The carriage that runs up the loader's column has a thick back plate, two upright webs and a lug above and below. Its front is still open, and I'd like you to close it. Take the arm's swing axis as datum. The webs' front edges are 115 mm behind it, and their inner faces 90 mm to each side. Between the lugs there are 472 mm.

When the arm stands fully to one side, it pushes the two lugs sideways in opposite directions, with about 40 kN each, so the carriage wants to twist. The arm's tail turns in front and comes back to 98 mm behind the axis. Four cables and tubes of 6 to 10 mm pass through toward the arm, one above the other from 334 to 380 mm above the lower lug and 28 mm to the right. They bend sideways as the arm swings 37.5 degrees each way. Sixty a year.

Opposite pushes at the two lugs twist the carriage about an upright axis. Back plate and webs alone form an open channel, which is weak in twist. A sheet across the front turns it into a closed box, and that makes both lift rails share the load.

The sheet is 5 mm S355, 180 x 472 mm, cut by laser. It sits between the webs, flush with their front edges, and is welded all round to webs and lugs. That leaves 17 mm to the arm's tail at the end of its swing.

The cables need one opening, 110 x 100 mm, centred 357 mm above the lower lug and 20 mm to the right. It is wider than the bundle, so the cables can lean both ways. Corners of 25 mm radius soften the notch that the opening makes in the box.

CAD program (CadQuery, mm):

```python
"""Carriage face.

x counts backward from the webs' front edges, 115 mm behind the swing axis; y from that axis, to the left as seen from the front;
z from the floor, with the lower lug's top at 1478.
"""

import cadquery as cq

LUG_T = 20
LOWER_LUG_Z = 1458
UPPER_LUG_Z = 1950
WEB_Y = 95
WEB_T = 10
FACE_T, FACE_WINDOW = 5, (110, 100)  # it closes the carriage to a box, so that both rails share the twist
ENTRY_Z = 1835

bottom = LOWER_LUG_Z + LUG_T

face = (
    cq.Workplane("YZ")
    .center(0, (bottom + UPPER_LUG_Z) / 2)
    .rect(2 * WEB_Y - WEB_T, UPPER_LUG_Z - bottom)
    .extrude(FACE_T)
)

window = (
    cq.Workplane("YZ")
    .center(-20, ENTRY_Z)
    .rect(*FACE_WINDOW)
    .extrude(FACE_T)
    .edges("|X")
    .fillet(25)
)

result = face.cut(window)
```
